Two ground steel plates, each 14 mm thick, lie one above the other in a welding nest, and your part holds them apart. Datum is the top of the lower plate; the underside of the upper one is 84 mm above it. The lower plate has an M10 thread right through. The upper plate is held down by an M12 screw from above, 35 mm long under its head.

A nest with its pressing weighs up to 215 kg and stands on four or six of these. Let one bear half: 1.1 kN. Other pieces locate the plates sideways. Between the plates there are hoses and valves, so it must be possible to tighten the part without a large spanner. A fixture has 20, which makes 40 a year.

Equal length matters more than strength here, because these pieces set the upper plate's height. Each is turned from 32 mm free-cutting bar to 84 mm between its faces.

The lower end is an M10 stud, 14 mm long, that fills the plate's thread and doesn't come out below. A round groove, 7.8 mm at its root, lets the shoulder seat flat. The top has an M12 thread 24 mm deep; the screw reaches 35 - 14 = 21 mm into it.

A 10 mm cross hole, 30 mm up, takes a tommy bar. About 480 mm² remain there, so 1.1 kN gives 2 MPa. The hole ends well below the drilled end of the M12 thread. Both rims have 1 mm chamfers.

The part in CadQuery (millimetres):

```python
"""Post."""

import math
import cadquery as cq

PITCH = {4: 0.7, 5: 0.8, 6: 1, 8: 1.25, 10: 1.5, 12: 1.75, 16: 2}
TAP_DRILL = {5: 4.2, 6: 5, 8: 6.8, 10: 8.5, 12: 10.2, 16: 14}
DRILL_ANGLE = 140
LEAD_CHAMFER = 1                                        # of turned ends; mouths of holes are broken 0.3
STUD_THREAD, STUD_LONG, STUD_RELIEF = 10, 14, (7.8, 2.5)        # threaded end; root diameter and width of its groove
DECK_TOP = 180
PAD_THICK = 8
PAD_TOP = DECK_TOP + PAD_THICK
POST_D, POST_THREAD, POST_DEPTH = 32, 12, 24            # between base plate and tooling plate
POST_BAR_HOLE, POST_BAR_AT = 10, 30
BASE_THICK, TABLE_THICK, TABLE = 14, 14, 300            # both plates are ground from 15 mm plate; TABLE is the top of the upper one, above the floor as DECK_TOP is
BASE_TOP = PAD_TOP + BASE_THICK
POST_LENGTH = TABLE - TABLE_THICK - BASE_TOP


def drilled_depth(thread, depth):
    return depth + 2 * PITCH[thread] + 1


def tapped_hole(top, thread, depth):
    """Blind tapped hole down the Z axis that ends in the drill's point."""
    drill_r = TAP_DRILL[thread] / 2
    bottom = top - drilled_depth(thread, depth)
    point = drill_r / math.tan(math.radians(DRILL_ANGLE / 2))
    return (
        cq.Workplane("XZ")
        .polyline([
            (0, top), (thread / 2, top), (thread / 2, top - depth),
            (drill_r, top - depth), (drill_r, bottom), (0, bottom - point),
        ])
        .close()
        .revolve(360, (0, 0), (0, 1))
    )


def studded(body, shoulder=0):
    """Turned piece: its body, and below the shoulder a threaded end with a lead-in and a round relief groove."""
    crest, root, r, tip = STUD_THREAD / 2, STUD_RELIEF[0] / 2, STUD_RELIEF[1] / 2, shoulder - STUD_LONG
    run_out = (crest, shoulder - r - math.sqrt(r ** 2 - (root + r - crest) ** 2))
    return (
        cq.Workplane("XZ")
        .polyline([
            (root + r, shoulder), *body, (0, tip),
            (crest - LEAD_CHAMFER, tip), (crest, tip + LEAD_CHAMFER), run_out,
        ])
        .threePointArc((root, shoulder - r), (root + r, shoulder))
        .close()
        .revolve(360, (0, 0), (0, 1))
    )


r, c = POST_D / 2, LEAD_CHAMFER
post = studded([(r - c, 0), (r, c), (r, POST_LENGTH - c), (r - c, POST_LENGTH), (0, POST_LENGTH)])
post = post.cut(tapped_hole(POST_LENGTH, POST_THREAD, POST_DEPTH))

# for a tommy bar
bar_hole = (
    cq.Workplane("XZ", origin=(0, 0, POST_BAR_AT))
    .circle(POST_BAR_HOLE / 2)
    .extrude(POST_D, both=True)
)

result = post.cut(bar_hole)
```
